Design the cover for the top of a cast arm on a heat press. It hides a machined face and the greasy thrust parts round a screw, just below the pressure knob.

Measured from the screw's axis, on the machined face:
- The face is 68 mm wide. It reaches 56 mm forward to a rounded nose and 34 mm back.
- In front of the nose the arm continues 0.5 mm below the face.
- A 28 mm washer, 2.5 mm high, and a 24 mm collar turn at the centre. The collar's top is 14.3 mm above the face, and the knob's 25 mm hub sits on it.
- Two M3 threaded holes lie 21 mm to the left and right.
- The knob's lobes pass 26 mm above the face.

It carries no load beyond a knock from a hand. It is in full view and matches the coloured paintwork. Yearly need: 20,000.

This is a visible trim piece, so I mould it in coloured ABS and need no paint.

The outline follows the arm's face and overhangs it: 3 mm at the sides, 2 mm behind and about 7 mm at the nose. That hides the casting's edge. The underside is flat, because the arm in front lies lower than the face. The margin is 3.5 mm thick with a 2.5 mm rounded top edge; the floor inside the ring is 2.5 mm.

A 30 mm hole clears the 28 mm washer. The collar rises 6.3 mm above the ring, so a plain hole would leave it and the washer in view of anyone who looks down past the knob's rim. A 2 mm wall round the hole hides them. It reaches 18 mm above the face, so it overlaps the knob's hub by 3.7 mm, clears the screw heads by about 1 mm and ends 8 mm below the knob's lobes. It narrows by about 1° towards the top, to leave the mould. Two 3.4 mm holes take M3 screws, whose heads sit inside a raised ring. The ring stands 8 mm high, well below the knob, and has ten shallow notches outside. It would be a thick lump that sinks as it cools, so a groove from below cores it to walls of 2 to 3 mm, and about 1.6 mm behind the notches.

CAD program (FreeCAD, mm):

```python
"""Arm cap."""

import math

import FreeCAD as App
import Part
from FreeCAD import Vector

HUB_NOSE = -56
CAP_SCREWS = [(-21, 0), (21, 0)]
CAP_T, RING_D, RING_BORE, RING_H = 2.5, 70, 56, 8
WALL_H = 18  # the wall round the hole hides the thrust parts and overlaps the knob's hub


def cone(r1, r2, z1, z2):
    """A round piece with radius r1 at z1 and r2 at z2."""
    return Part.makeCone(r1, r2, z2 - z1, Vector(0, 0, z1))


def rounded(corners, inset=0, z=0):
    """A closed outline through counterclockwise (x, y, radius) corners, moved inwards by inset."""
    points = [Vector(cx, cy, z) for cx, cy, r in corners]
    arcs = []
    for i, corner in enumerate(points):
        r = corners[i][2]
        before = (corner - points[i - 1]).normalize()
        after = (points[(i + 1) % len(points)] - corner).normalize()
        n1 = Vector(before.y, -before.x, 0)
        n2 = Vector(after.y, -after.x, 0)
        center = corner - (n1 + n2) * (r / (1 + n1.dot(n2)))
        middle = (n1 + n2).normalize()
        arcs.append([center + n * (r - inset) for n in (n1, middle, n2)])

    edges = []
    for i, arc in enumerate(arcs):
        edges.append(Part.Arc(*arc).toShape())
        edges.append(Part.LineSegment(arc[2], arcs[(i + 1) % len(arcs)][0]).toShape())
    return Part.Wire(edges)


def top_edges(shape, z):
    return [e for e in shape.Edges if e.BoundBox.ZMin > z - 0.01]


def cap_groove():  # the ring is cored from below
    middle = (RING_D + RING_BORE) / 4 - 0.8
    outer = cone(middle + 1.1, middle + 0.8, 0, RING_H - 2.2)
    return outer.cut(cone(middle - 1.1, middle - 0.8, 0, RING_H - 2.2))


def rectangle(length, width, z):
    a, b = length / 2, width / 2
    return Part.makePolygon(
        [Vector(-a, -b, z), Vector(a, -b, z), Vector(a, b, z), Vector(-a, b, z), Vector(-a, -b, z)]
    )


def ring_notches():
    """Notches in the outside of the ring, open at the top and narrower towards their floor."""
    depth = RING_H - CAP_T - 1.5
    draft = 2 * depth * math.tan(math.radians(3))
    notch = Part.makeLoft(
        [rectangle(4 - draft, 5 - draft, RING_H - depth), rectangle(4, 5, RING_H)], True, True
    )
    notch = notch.translated(Vector(RING_D / 2, 0, 0))
    return [notch.rotated(Vector(0, 0, 0), Vector(0, 0, 1), i * 36) for i in range(10)]


x = RING_D / 2 + 2
corners = [(0, HUB_NOSE - 19, 19), (x, -28, 55), (x, x - 1, 24), (-x, x - 1, 24), (-x, -28, 55)]
plate_h = CAP_T + 1
inset = plate_h * math.tan(math.radians(2))
cap = Part.makeLoft([rounded(corners), rounded(corners, inset, plate_h)], True, True)
cap = cap.makeFillet(2.5, top_edges(cap, plate_h))

ring = cone(RING_D / 2 - 0.5, RING_D / 2 - 1.2, CAP_T, RING_H)
ring = ring.makeFillet(1.5, top_edges(ring, RING_H))
cap = cap.fuse(ring)
cap = cap.cut(cone(RING_BORE / 2 - 0.4, RING_BORE / 2, CAP_T, RING_H))

wall = cone(17, 16.7, CAP_T, WALL_H).cut(cone(15, 14.7, CAP_T, WALL_H))
cap = cap.fuse(wall)
for notch in ring_notches():
    cap = cap.cut(notch)
cap = cap.cut(cap_groove())

result = cap.cut(Part.makeCylinder(30 / 2, CAP_T + 1, Vector(0, 0, -1)))
for sx, sy in CAP_SCREWS:
    result = result.cut(Part.makeCylinder(3.4 / 2, CAP_T + 1, Vector(sx, sy, -1)))

Part.show(result)
```
